- Carries a drone's rotor motor on the end of its arm, as the upper of two halves round the arm tube.
- Datum: rotor axis crossing the tube's centreline; x outward along the tube, z up.
- Tube: 38 mm outside, 35 inside, ending at x 43; a 6 mm hole in its top at x −98 sets the angle.
- Lower half: meets this part at z 0. Its rim runs from x −128 to 77 and is 120 mm wide at most.
- Motor: seat at z 24, four M5 threads on a 52 mm circle at 45°, and a 34 mm round nose reaching down to z 20. Air and three 3.5 mm leads enter its underside 24 mm from the axis.
- The motor's 110 mm bell turns above z 26.
- Loads: 140 N of lift, 5.9 N m about the axis.
- Rain, dust, pesticide. 32,000 a year.

The lift should reach the tube on both sides of the rotor axis, so that the mount isn't a cantilever. I put thin cross ribs, bored to 38 mm, at x 35 and −35, and three more at −65, −84 and −112. Two long ribs at y ±32 tie the first three together, under a 3 mm roof with side walls of about 2 mm. PA6-GF30 moulds all this in one shot, with a straight pull.

The rim stops at z 0.3, so the halves close on the tube before they touch. Four screws behind the motor go in from above. The two at x 35 lie under the bell, so their holes are blind and are driven from below. My ribs rest on top of the tube and lift pulls them away from it, so the screws carry the lift, mainly those at x 35 and −65, down to the lower half's own ribs under the tube.

Nylon creeps under a screw, so the motor's four holes are sized for 8 mm steel sleeves. A 34.4 mm opening clears the motor's nose, and four slots pass air and leads. A 5.9 mm peg at x −98 drops into the tube's hole and sets the angle.

CAD program (FreeCAD, mm):

```python
"""Motor mount."""

import math
import FreeCAD as App
import Part
from FreeCAD import Vector

TUBE_D = 38
TUBE_END = 43
PEG_X = -98
PEG_D = 6
POD = [(77, 18, 15), (22, 60, 62), (-42, 59, 40), (-66, 37, 20), (-128, 36, 8)]
POD_CROWN, POD_BROW = [(55, 22, 50), (22, 55, 54), (-39, 55, 38), (-64, 34, 22), (-126, 33, 6)], 9
POD_WALL = 2
POD_GAP = 0.3
POD_TOP = 24
SADDLES, HEAD_SADDLE, SPAR_Y, MOTOR_DECK = (-65, -84, -112), 35, 32, 3
POD_SCREWS, HEAD_SCREWS = ([(x, y) for x in row for y in (-25, 25)] for row in (SADDLES[::2], [HEAD_SADDLE]))
MOTOR_BOLT_CIRCLE = 52
BASE_WINDOW_X = 24.4


def slope(degrees):
    return math.tan(math.radians(degrees))


def ring_of(count, diameter, first=0):
    angles = [math.radians(first + 360 * k / count) for k in range(count)]
    return [(diameter / 2 * math.cos(a), diameter / 2 * math.sin(a)) for a in angles]


def both_ends(half):
    """A closed outline from its half on the +y side."""
    return half + [(x, -y, r) for x, y, r in reversed(half)]


def oblong(width, height, radius=0, at=(0, 0)):
    return [(at[0] + i * width / 2, at[1] + j * height / 2, radius) for i, j in ((-1, -1), (1, -1), (1, 1), (-1, 1))]


def inset(corners, by):
    """An anticlockwise outline moved inward, its corner radii with it."""
    moved = []
    for before, here, after in zip(corners[-1:] + corners, corners, corners[1:] + corners):
        point = Vector(here[0], here[1], 0)
        a = (point - Vector(before[0], before[1], 0)).normalize()
        b = (Vector(after[0], after[1], 0) - point).normalize()
        point = point + Vector(-a.y - b.y, a.x + b.x, 0) * (by / (1 + a.dot(b)))
        moved.append((point.x, point.y, max(here[2] - math.copysign(1, a.cross(b).z) * by, 0.5) if here[2] else 0))
    return moved


def outline(corners, z):
    """A wire at height z through corners (x, y, radius)."""
    rounds = []
    for before, here, after in zip(corners[-1:] + corners, corners, corners[1:] + corners):
        corner, radius = Vector(here[0], here[1], z), here[2]
        back = (Vector(before[0], before[1], z) - corner).normalize()
        ahead = (Vector(after[0], after[1], z) - corner).normalize()
        half = back.getAngle(ahead) / 2
        reach = radius / math.tan(half)
        middle = corner + (back + ahead).normalize() * (radius / math.sin(half) - radius)
        rounds.append((corner + back * reach, middle, corner + ahead * reach, radius))
    edges = []
    for (start, middle, end, radius), following in zip(rounds, rounds[1:] + rounds[:1]):
        if radius:
            edges.append(Part.Arc(start, middle, end).toShape())
        edges.append(Part.LineSegment(end, following[0]).toShape())
    return Part.Wire(edges)


def pad(corners, start, end, draft):
    """An outline extruded from one height to another, narrowing by its draft."""
    tip = inset(corners, abs(end - start) * slope(draft))
    return Part.makeLoft([outline(corners, start), outline(tip, end)], True, True)


def posts(places, diameter, start, end, draft=0):
    """Round bosses, narrowing by their draft."""
    length, direction = abs(end - start), Vector(0, 0, math.copysign(1, end - start))
    tip = diameter / 2 - length * slope(draft)
    if draft:
        return [Part.makeCone(diameter / 2, tip, length, Vector(x, y, start), direction) for x, y in places]
    return [Part.makeCylinder(tip, length, Vector(x, y, start), direction) for x, y in places]


CENTRE = [(0, 0)]
POD_OUTLINE, MOTOR_FEET, MOTOR_SLEEVE = both_ends(POD), ring_of(4, MOTOR_BOLT_CIRCLE, 45), 8


def mount_body(wall):
    levels = [
        (POD_GAP, inset(POD_OUTLINE, wall)),
        (POD_BROW - wall / 2, inset(POD_OUTLINE, wall + 0.4)),
        (POD_TOP - wall * MOTOR_DECK / POD_WALL, inset(both_ends(POD_CROWN), wall * 0.9)),
    ]
    return Part.makeLoft([outline(corners, z) for z, corners in levels], True, True)


def saddles(places, floor, face):
    return [pad(oblong(2.2, 120, 0, (x, 0)), floor, face, 0.6) for x in places]


def tube_way():
    tube = Part.makeCylinder(TUBE_D / 2, TUBE_END + 140)
    tube.Placement = App.Placement(Vector(-140, 0, 0), App.Rotation(Vector(0, 1, 0), 90))
    return tube


def make_motor_mount():
    ribs = saddles([HEAD_SADDLE, -HEAD_SADDLE, *SADDLES], POD_TOP, POD_GAP)
    for side in (-1, 1):
        spar = oblong(HEAD_SADDLE - SADDLES[0], 2.2, 0, ((HEAD_SADDLE + SADDLES[0]) / 2, side * SPAR_Y))
        ribs.append(pad(spar, POD_TOP, POD_GAP, 0.6))
    ribs += posts(POD_SCREWS + HEAD_SCREWS, 9, POD_TOP, POD_GAP, 1)
    ribs = ribs[0].multiFuse(ribs[1:]).removeSplitter().common(mount_body(1))

    mount = mount_body(0).cut(mount_body(POD_WALL))
    mount = mount.fuse(ribs).removeSplitter()
    mount = mount.cut(tube_way())
    peg = posts([(PEG_X, 0)], PEG_D - 0.1, POD_TOP - 2, 16, 1)[0]  # clocks the motor on the tube
    mount = mount.fuse(peg).removeSplitter()

    holes = posts([(PEG_X, 0)], 2.5, POD_TOP, 18, 1)
    holes += posts(CENTRE, 34.4, POD_TOP, 18, 1)
    holes += posts(MOTOR_FEET, MOTOR_SLEEVE - 0.06, POD_TOP, 18)
    window = pad(oblong(9, 15, 3, (BASE_WINDOW_X + 0.6, 0)), POD_TOP, 18, 1)
    for angle in range(0, 360, 90):  # cooling air and phase leads
        holes.append(window.rotated(Vector(0, 0, 0), Vector(0, 0, 1), angle))
    holes += posts(POD_SCREWS, 4.8, POD_TOP, 0, 0.6)
    holes += posts(HEAD_SCREWS, 3.2, 0, POD_TOP - MOTOR_DECK, 0.5)
    for hole in holes:
        mount = mount.cut(hole)
    return mount.removeSplitter()


result = make_motor_mount()
Part.show(result)
```
